The tether of a sewer crawler ends in this plug, which must pass on a recovery pull of 1,500 N without loading the contacts. Measured from the rim of the crawler's socket, a 30 mm bore goes 12 mm in to the mating plane and must be sealed; an M52 x 1.5 coupling nut with a 44.4 mm hole pulls the plug home, bearing 3 mm outside the rim. A 3 mm key pin enters the rim at 19 mm radius. The plug holds a 20 mm contact insert, 12 mm long with a clocking rib, and at its tail an M12 x 1.5 gland for the 7 mm aramid tether and a coiled guard of 20 mm bore. It lives in sewage; 200 are needed a year.

The pull should end in the shell, so behind the insert I bore a chamber 18 mm wide and 46 mm long in which the tether's aramid fibres are potted. It narrows to 8.5 mm, and the potting bears on that shoulder with 1,500 / 198 = 7.6 MPa. The thinnest wall in the pull's path, 26 mm outside and 18 inside, carries 5.4 MPa, so 6061 is ample.

A collar 49 mm across and 3 mm thick takes the nut's push. The spigot is turned to 29.88, because 40 µm of nickel comes on top, and has a groove for a 1.5 mm O-ring. A notch in the insert's seat takes the rib, and so ties the contacts to the key pin. The body tapers from 44 to 26 mm, and the guard twists onto a 20.4 mm seat, where its own spring grips. Everything but the key features is turned from bar in two set-ups.

The part in FreeCAD (millimetres):

```python
"""Tail plug. Z runs along its axis toward the tether; the rim of the crawler's socket lies at z = 149 and the mating plane at z = 137."""

import math
import FreeCAD as App
import Part
from FreeCAD import Vector

SLIP = 0.04  # off the diameter of a spigot or journal
PLATING = 0.04  # nickel on aluminium; wet fits are plated and leave room for it, while threads, seats of pressed or bonded parts and dry fits are masked
GROOVES = {1: (1.4, 0.75), 1.5: (2.0, 1.15), 2: (2.6, 1.55)}  # O-ring cord: groove width and depth, 23 to 25% squeeze
PITCH = {1.6: 0.35, 2: 0.4, 2.5: 0.45, 3: 0.5, 4: 0.7, 5: 0.8, 6: 1.0, 8: 1.25, 12: 1.5, 16: 2}  # ISO coarse; M12 x 1.5 for glands
DRILL_POINT = 140
SPIGOT_D, INSERT_D, INSERT_L = 30, 20, 12
KEY_PIN_R, KEY_PIN_L, KEY_PIN_OUT, RIB_L = 19, 14, 8.5, 3  # a plug's key enters before the nut's thread (6) and the contacts (5)
SOCKET_END = 149
MATE_Z = 137
COUPLING_THREAD = 52
NUT_OUT = 155
COLLAR_END = 152
PLUG_D = 44
TAIL_D, TAIL_STEP, TAIL_END = 26, 235, 252
GUARD_ID = 20
GUARD_GRIP = 0.4  # on the diameter, where the guard's coil grips the plug
Z = Vector(0, 0, 1)


def spin(profile):
    """Revolves a profile (radius, z) about Z."""
    points = [Vector(r, 0, z) for r, z in profile]
    return Part.Face(Part.makePolygon(points + points[:1])).revolve(Vector(0, 0, 0), Z, 360)


def round_edge(shape, z, radius):
    """Fillets the circular edge at height z."""
    edges = [e for e in shape.Edges if isinstance(e.Curve, Part.Circle) and abs(e.CenterOfMass.z - z) < 1e-4]
    return shape.makeFillet(radius, edges)


def groove(d, z, width=GROOVES[1.5][0], depth=GROOVES[1.5][1]):
    """Corners of a groove at z in an outside diameter; for a 1.5 O-ring unless sizes are given."""
    return [(d / 2, z - width / 2), (d / 2 - depth, z - width / 2), (d / 2 - depth, z + width / 2), (d / 2, z + width / 2)]


def point_length(d):
    return d / 2 / math.tan(math.radians(DRILL_POINT / 2))


def bore(at, way, d, depth, pilot_d, pilot_depth):
    """A blind bore with its deeper, pointed pilot hole."""
    return [
        Part.makeCylinder(d / 2, depth, at, way),
        Part.makeCylinder(pilot_d / 2, pilot_depth, at, way),
        Part.makeCone(pilot_d / 2, 0, point_length(pilot_d), at + way * pilot_depth, way),
    ]


def tapped(at, way, m, depth):
    return bore(at, way, m, depth, m - PITCH[m], depth + 1.6 * PITCH[m])


def seat(at, way, d, depth):
    """An H7 bore."""
    return bore(at, way, d, depth, d - 0.2, depth + 0.8)


SPIGOT_R = (SPIGOT_D - SLIP) / 2
PLATED_R = SPIGOT_R - PLATING  # a spigot that is plated, or enters a plated bore
THREAD_R = COUPLING_THREAD / 2
COLLAR_R = THREAD_R - 1.5
PLUG_RING = MATE_Z + 4.5
TAIL_CHAMBER = NUT_OUT + 40
GUARD_R = (GUARD_ID + GUARD_GRIP) / 2
face = MATE_Z + 0.2

TAIL_PLUG = [
    # The end of a plug that enters a socket, from inside the insert's seat round to the body.
    (9, face + INSERT_L),
    (INSERT_D / 2, face + INSERT_L),
    (INSERT_D / 2, face + 0.3),
    (INSERT_D / 2 + 0.3, face),
    (PLATED_R - 0.5, face),
    (PLATED_R, face + 0.5),
    *groove(2 * PLATED_R, PLUG_RING),
    (PLATED_R, SOCKET_END),
    (COLLAR_R - 0.3, SOCKET_END),
    (COLLAR_R, SOCKET_END + 0.3),
    (COLLAR_R, COLLAR_END - 0.3),
    (COLLAR_R - 0.3, COLLAR_END),
    (PLUG_D / 2, COLLAR_END),
    # The body, the tail and the bore.
    (PLUG_D / 2, NUT_OUT + 7),
    (TAIL_D / 2, NUT_OUT + 30),
    (TAIL_D / 2, TAIL_STEP - 0.5),
    (TAIL_D / 2 - 0.5, TAIL_STEP),
    (GUARD_R, TAIL_STEP),
    (GUARD_R, TAIL_END - 1),
    (GUARD_R - 1, TAIL_END),
    (4.25, TAIL_END),
    (4.25, TAIL_CHAMBER),
    (9, TAIL_CHAMBER),
]

piece = spin(TAIL_PLUG)
piece = round_edge(piece, NUT_OUT + 7, 5)
piece = round_edge(piece, NUT_OUT + 30, 10)

# it clocks an insert to its shell's key
notch_r = 1.6
x1, x2 = INSERT_D / 2 - 1, INSERT_D / 2
RIB_NOTCH = Part.Wire([
    Part.LineSegment(Vector(x1, -notch_r, face), Vector(x2, -notch_r, face)).toShape(),
    Part.Arc(Vector(x2, -notch_r, face), Vector(x2 + notch_r, 0, face), Vector(x2, notch_r, face)).toShape(),
    Part.LineSegment(Vector(x2, notch_r, face), Vector(x1, notch_r, face)).toShape(),
    Part.Arc(Vector(x1, notch_r, face), Vector(x1 - notch_r, 0, face), Vector(x1, -notch_r, face)).toShape(),
])
piece = piece.cut(Part.Face(RIB_NOTCH).extrude(Z * (RIB_L + 0.1)))

holes = tapped(Vector(0, 0, TAIL_END), Vector(0, 0, -1), 12, 9)
holes += seat(Vector(KEY_PIN_R, 0, SOCKET_END), Z, 3, KEY_PIN_L - KEY_PIN_OUT)
for hole in holes:
    piece = piece.cut(hole)

result = piece.removeSplitter()
Part.show(result)
```
